- A flag on the lanyard of a drone's arming key. It reminds the crew that the key is still in, and helps them find it on the ground after it is pulled.
- The lanyard is a 4 mm blue cord, a closed loop that passes through the key's eye and once through the tag.
- It must be seen from a few metres against a black drone and green leaves.
- It is pulled by hand, dropped, and wetted by spray.
- It leaves the drone before take-off, so it has no flight loads.
- 5 a year.

The tag has to be light, bright and indifferent to water. White PET film, 0.5 mm thick, is all of these; it bends when it is stepped on and does not soak up spray as card would. At five a year it is laser-cut, which needs no die.

The flag is about 44 mm long and 18 mm wide, or 23 mm across with its slant, large enough to notice against black. A 4.5 mm hole takes the 4 mm cord with 0.5 mm of play. It does not grip: the tag slides to the lowest point of the loop, and cannot come off while the loop is closed. The hole lies near the top, with 2.75 mm of film above it, and the rest hangs below.

All corners are rounded by 2 mm, so that they do not scratch hands or start a tear. The lower half slants to one side; that has no function.

The model, in CadQuery:

```python
"""Tag."""

import cadquery as cq

TAG_SIZE = (20, 42)
TAG_T = 0.5

width, length = TAG_SIZE
outline = [
    (width / 2, 4),
    (-width / 2 + 2, 4),
    (-width / 2 + 2, -length / 2),
    (-width / 2 - 4, 6 - length),
    (width / 2 - 8, 2 - length),
    (width / 2, -length / 2),
]

tag = (
    cq.Workplane("XY")
    .polyline(outline)
    .close()
    .extrude(TAG_T)
    .edges("|Z")
    .fillet(2)
    .faces(">Z")
    .workplane(origin=(0, -1, TAG_T))
    .hole(4.5)
)

result = tag
```
